A charging dock of 25 kg stands on its feet against a wall, and a robot backs into it with up to 400 N, 205 mm above the floor. This part ties the dock's flat steel back to the wall. Its centre is 600 mm up, on a free area 320 mm wide and 60 mm high. Rubber stops 130 mm up hold the dock 25 mm off the wall, so about 64 N of the push arrives here. Until the feet are set, the part may carry the whole 250 N. The wall has two 5 mm screws with 10 mm heads, placed to suit the part, and one person must be able to lift the dock off. The maker can tumble pieces up to 300 mm long. 2,000 a year.

The dock must hook on and lift off, so the bracket has two keyholes. Their 11 mm entries pass the screw heads, and the 5.5 mm slots above them take the shanks as the dock drops by 12 mm. They are 170 mm apart, which keeps the dock level.

A hat section, laser cut from 2 mm galvanised steel and bent, stands 25 mm high to match the stops. Its two feet lie on the dock's back, with a 4.5 mm screw hole in each.

The hanging load is 250 N at 25 mm from the dock, or 6.3 N m. The two legs take that edgewise. The weakest place is each foot between leg and screw, where 3.1 N m twists a 40 × 2 mm section at 59 MPa. The whole piece is 270 mm long, so it fits the trough and no hand meets a sharp edge.

The model, in build123d:

```python
"""Wall bracket. Its keyholes drop over two 5 mm screws in the wall.

The origin is the part's centre on the dock's back, 600 mm above the floor. x points down, z to the wall, and y to the left as seen from the dock's front.
"""

import math
from build123d import *

SHEET = 2
WALL_GAP = 25
ANCHOR_HALF = 115
Y = Vector(0, 1, 0)
Z = Vector(0, 0, 1)
SIDES = (1, -1)  # left, right
CLEARANCE = {3: 3.4, 4: 4.5, 5: 5.5, 6: 6.6, 2.9: 3.4, 4.2: 4.5, 5.5: 5.8}


def ring(d, count, start=0):
    return [(d / 2 * math.cos(a), d / 2 * math.sin(a)) for a in (math.radians(start + 360 * k / count) for k in range(count))]


ANCHOR_HOLES = ring(2 * ANCHOR_HALF + 24, 2, 90)


def outline(points):
    """A face from corners (u, v) or (u, v, radius)."""
    wire = Wire.make_polygon([(p[0], p[1], 0) for p in points])
    face = Face(wire)
    for p in points:
        if len(p) > 2:
            face = face.fillet_2d(p[2], [min(face.vertices(), key=lambda v: math.dist((v.X, v.Y), p[:2]))])
    return face


def bore(places, d, depth, above=1.0):
    add([p * Solid.make_cylinder(d / 2, depth + above, Plane((0, 0, -depth))) for p in places], mode=Mode.SUBTRACT)


def through(points, d, z=0.0, depth=50):
    """Holes down from height z, at (x, y)."""
    bore([Pos(x, y, z) for x, y in points], d, depth, above=0)


def flange(start, end, back, way, height, t=SHEET):
    """A flange bent at a radius of one thickness. start to end is its outer corner, from which the sheet runs along back and the flange along way."""
    start, end, root = Vector(start), Vector(end), 1 - math.sqrt(0.5)
    p = [start + back * u + way * v for u, v in ((4 * t, 0), (2 * t, 0), (2 * t * root, 2 * t * root), (0, 2 * t), (0, height),
                                                 (t, height), (t, 2 * t), (t + t * root, t + t * root), (2 * t, t), (4 * t, t))]
    edges = [Edge.make_three_point_arc(*p[1:4]), Edge.make_three_point_arc(*p[6:9]), *(Edge.make_line(p[a], p[b]) for a, b in ((0, 1), (3, 4), (4, 5), (5, 6), (8, 9), (9, 0)))]
    add(Solid.extrude(Face(Wire(edges)), end - start))


def flat(shape, plane, t=SHEET):
    """Starts a sheet piece: its flat middle, from a face or from corners."""
    face = outline(shape) if isinstance(shape, list) else shape
    extrude(plane * face, amount=t, dir=plane.z_dir)


def span(u0, u1, v0, v1, r=0):
    """The corners of a rectangle."""
    return [(u, v, r) if r else (u, v) for u, v in ((u0, v0), (u1, v0), (u1, v1), (u0, v1))]


def hat(half, high, foot, length):
    """Starts a hat section across y that stands on z = 0. Its feet count from the inside of its legs."""
    w = length / 2
    flat(span(-w, w, 2 * SHEET - half, half - 2 * SHEET), Plane.XY.offset(high - SHEET))
    for s in SIDES:
        flange((-w, s * half, high), (w, s * half, high), -s * Y, -Z, high - 2 * SHEET)
        flange((-w, s * (half - SHEET), 0), (w, s * (half - SHEET), 0), Z, s * Y, foot)


with BuildPart() as bracket:
    hat(ANCHOR_HALF, WALL_GAP, 22, 40)
    with BuildSketch(Plane.XY.offset(WALL_GAP)):
        with Locations(*ring(2 * ANCHOR_HALF - 60, 2, 90)):
            SlotCenterToCenter(12, CLEARANCE[5])
            with Locations((6, 0)):
                Circle(5.5)
    extrude(amount=-SHEET, mode=Mode.SUBTRACT)
    through(ANCHOR_HOLES, CLEARANCE[4], SHEET + 1)

result = bracket.part
```
